Upper shell of a play panel on a baby walker's tray; 60,000 a year. Datum: steering axis at the deck, x forward, y left, z up, in mm.

- Base plate below, 131 x 279, with 3.2 holes: (-34, 119) and (-52, -40), post tops z 7; (2, -56), (4, -87), (28, ±47), through a board with its top at z 8.6.
- Keys, flange tops z 17.5: 20 round (-17, -44); 16 x 22 with 6 mm corner radii (29, ±70). Key 38 round (-21, -94), flange z 25.5.
- Lamp domes, 30 round (40, ±19), flange z 18.
- Speaker, 28 round (-41, 84).
- Handset feet (-8, 65), (-8, 103).
- Slide switch (8, 35): body top z 12.1, lever top z 17.1.
- Steering toy, bore 13.1, turns from z 39.1 to 69 under a fixed cap with a 1.8 rib.

Children pull with 90 N.

So many openings and levels in one skin call for injection moulding. I choose ABS, which is stiff and takes knocks, with a 2 mm wall.

The panel's face is at z 20, so its underside meets the lamp flanges at z 18 and traps the keys' flanges. A mound lifts the face by 8 mm round the large key. Key openings are 0.6 mm wider than the keys.

The steering toy stands on a hollow column, 35 mm across at its top, with a 12 mm pivot above. A 90 N pull at z 59 acts 20 mm above the column: 1.8 N m on about 155 mm³ is 12 MPa in the pivot. The column's top is a plate, held at a radius of 15.5 mm, and the same moment bends it round the pivot's foot. With the 2 mm of the other walls it would see about 1.7 x 1800 / (15.5 x 2²) = 49 MPa, while ABS yields near 40 MPa. So the column's top is 3 mm thick, with the extra 1 mm on the inside, which brings it down to 22 MPa; the steering toy hides any sink there. The pivot ends at z 69.3, so a cap clears the toy by 0.3 mm. A slotted ring on it stops the cap from turning.

The switch lever stands in a well of 18 x 12 mm, 2.9 mm below the face, away from a palm. Six posts take 2.9 mm tapping screws from below, and four of them clamp the board. Nineteen 2.6 mm holes let the sound out.

The part in FreeCAD (millimetres):

```python
"""Toy top. The origin lies on the deck, 118 mm behind the steering axis: x here is the brief's x + 118."""

import FreeCAD as App
import Part
from FreeCAD import Vector
from math import cos, radians, sin, tan

DRAFT = 0.6
PILOT = {2.2: 1.8, 2.9: 2.4, 4.2: 3.5}  # at the mouth, for ISO 7049 tapping screws
TOY_SIDE = [(50, 132, 20), (78, 132, 5), (88, 142, 14), (128, 142, 60), (186, 50, 170)]  # it steps in behind the dome
TOY = [(x, -y, r) for x, y, r in TOY_SIDE] + TOY_SIDE[::-1]
TOY_H = 20
TOY_WALL = 2
MOUND_H = 8
DOME_AT, DOME_D, ROUND_KEY_AT, ROUND_KEY_D, RED_KEYS, RED_KEY = (97, -94), 38, (101, -44), 20, [(147, -70), (147, 70)], (16, 22)
LENSES, LENS_D = [(158, -19), (158, 19)], 30
COLUMN_X = 118
COLUMN_H = 39
YOKE_Z = 59
YOKE_H = 10
PIVOT_D = 12
HANDSET_AT, HANDSET_FEET, SPEAKER_AT = (110, 84), 19, (77, 84)
POWER_AT, POWER_WELL = (126, 35), (18, 12)  # the on/off switch stands in a finger well to the left of the column
POWER = (8.5, 3.7, 3.5)
LEVER = (2, 1.5, 5)
POWER_TRAVEL = 2
BOARD_Z = 7
BOARD_T = 1.6
BOARD_SCREWS, CASE_SCREWS = [(120, -56), (122, -87), (146, -47), (146, 47)], [(84, 119), (66, -40)]


def outline(points, z, inset=0):
    """A wire at z from counterclockwise corners (x, y, radius), moved in by inset."""
    arcs = []
    for k, (x, y, r) in enumerate(points):
        corner = Vector(x, y, 0)
        x0, y0, _ = points[k - 1]
        x1, y1, _ = points[(k + 1) % len(points)]
        back = (Vector(x0, y0, 0) - corner).normalize()
        ahead = (Vector(x1, y1, 0) - corner).normalize()
        half = back.getAngle(ahead) / 2
        middle = (back + ahead).normalize()
        centre = corner + middle * (r / sin(half))
        start = (corner + back * (r / tan(half)) - centre).normalize()
        end = (corner + ahead * (r / tan(half)) - centre).normalize()
        radius = r - inset if ahead.cross(back).z > 0 else r + inset  # an inner corner grows
        centre.z = z
        arcs.append((centre + start * radius, centre - middle * radius, centre + end * radius))
    edges = []
    for k, (start, middle, end) in enumerate(arcs):
        edges.append(Part.Arc(start, middle, end).toShape())
        edges.append(Part.LineSegment(end, arcs[(k + 1) % len(arcs)][0]).toShape())
    return Part.Wire(edges)


def tapered(points, inset, z0, z1, taper):
    """A solid on the outline at z0 that narrows by the taper toward z1."""
    end_inset = inset + abs(z1 - z0) * tan(radians(taper))
    return Part.makeLoft([outline(points, z0, inset), outline(points, z1, end_inset)], True, True)


def rectangle(at, length, width, r):
    """The corners (x, y, radius) of a rectangle centred on a point."""
    x, y = at
    return [(x + sx * length / 2, y + sy * width / 2, r) for sx, sy in ((-1, -1), (1, -1), (1, 1), (-1, 1))]


def round_top(solid, r):
    """Fillets the edges of the top face."""
    face = max(solid.Faces, key=lambda f: f.CenterOfMass.z)
    return solid.makeFillet(r, face.Edges)


def post(d, z0, z1, at, draft):
    """A round post, d across at z0, that widens by the draft toward its root at z1."""
    root = d / 2 + abs(z1 - z0) * tan(radians(draft))
    return Part.makeCone(d / 2, root, abs(z1 - z0), Vector(*at, z0), Vector(0, 0, z1 - z0))


def cored(d, mouth, end, at):
    """A hole, d across at its mouth, that narrows by the draft."""
    return post(d, mouth, end, at, -DRAFT)


def polar(r, angle, about=(0, 0)):
    return about[0] + r * cos(radians(angle)), about[1] + r * sin(radians(angle))


def toy_body(inset):
    i, low = inset, -inset / 4
    body = round_top(tapered(TOY, i + low * tan(radians(8)), low, TOY_H - i, 8), 7 - i)
    mound_top = TOY_H + MOUND_H - i
    mound = round_top(
        Part.makeCone(39 - 1.3 * i, 27 - 0.5 * i, mound_top - 12, Vector(*DOME_AT, 12)), 6 - i
    )
    column = round_top(
        Part.makeCone(24 - i, 17.5 - i, COLUMN_H - 1.5 * i - 12, Vector(COLUMN_X, 0, 12)),  # a 3 mm top holds the pivot's foot
        3 - i,
    )
    pivot = post(PIVOT_D - 2 * i, YOKE_Z + YOKE_H + 0.3 - i, 30, (COLUMN_X, 0), DRAFT)
    return body.fuse(mound).fuse(column).fuse(pivot).removeSplitter()


HANDSET_SCREWS = [(HANDSET_AT[0], HANDSET_AT[1] + s * HANDSET_FEET) for s in (1, -1)]
CEILING, BOARD_TOP = TOY_H - TOY_WALL, BOARD_Z + BOARD_T


def power_well(grow=0):
    z0, z1 = TOY_H - grow / 2, BOARD_TOP + POWER[2] + 0.2 + TOY_WALL - grow
    plan = rectangle(POWER_AT, POWER_WELL[0] + 2 * grow, POWER_WELL[1] + 2 * grow, 4 + grow)
    return tapered(plan, 0, z0, z1, 3)


bosses = [(p, BOARD_TOP) for p in BOARD_SCREWS] + [(p, BOARD_Z) for p in CASE_SCREWS]
top = toy_body(0).cut(toy_body(TOY_WALL)).fuse(power_well(TOY_WALL)).cut(power_well())

slot_x, slot_y = LEVER[0] + POWER_TRAVEL + 1, LEVER[1] + 1
lever_slot = Part.makeBox(
    slot_x, slot_y, TOY_H - BOARD_TOP, Vector(POWER_AT[0] - slot_x / 2, POWER_AT[1] - slot_y / 2, BOARD_TOP)
)
top = top.cut(lever_slot)

mid_wall = toy_body(TOY_WALL / 2)
for p, z in bosses:
    top = top.fuse(post(6, z, 30, p, DRAFT).cut(cored(PILOT[2.9], z, 30, p)).common(mid_wall))

pivot_top = Vector(COLUMN_X, 0, YOKE_Z + YOKE_H + 0.3)
key_slot = Part.makeBox(14, 2.3, 3, pivot_top - Vector(14 / 2, 2.3 / 2, 0))
collar = Part.makeCylinder((PIVOT_D - 0.2) / 2, 2.5, pivot_top).cut(Part.makeCylinder(6.6 / 2, 2.5, pivot_top))
top = top.fuse(collar.cut(key_slot))  # keys the yoke's cap

ring_foot = Vector(*SPEAKER_AT, CEILING - 3)
speaker_ring = (
    Part.makeCylinder(15.4, 3, ring_foot)
    .cut(Part.makeCylinder(14.2, 2, ring_foot))
    .cut(Part.makeCylinder(12, 3, ring_foot))
)
top = top.fuse(speaker_ring).removeSplitter()

holes = [
    (DOME_D + 0.6, [DOME_AT]),
    (ROUND_KEY_D + 0.6, [ROUND_KEY_AT]),
    (LENS_D + 0.2, LENSES),
    (3.2, HANDSET_SCREWS + [(COLUMN_X, 0)]),
    (2.6, [polar(r, a, SPEAKER_AT) for r, step in ((0, 360), (5, 60), (10, 30)) for a in range(0, 360, step)]),
]
for d, points in holes:
    top = top.cut([Part.makeCylinder(d / 2, 60, Vector(*p, CEILING - 0.5)) for p in points])

for p in RED_KEYS:
    plan = outline(rectangle(p, RED_KEY[0] + 0.6, RED_KEY[1] + 0.6, 6.3), CEILING - 0.5)
    top = top.cut(Part.Face(plan).extrude(Vector(0, 0, 12.5)))

result = top.removeSplitter()
Part.show(result)
```
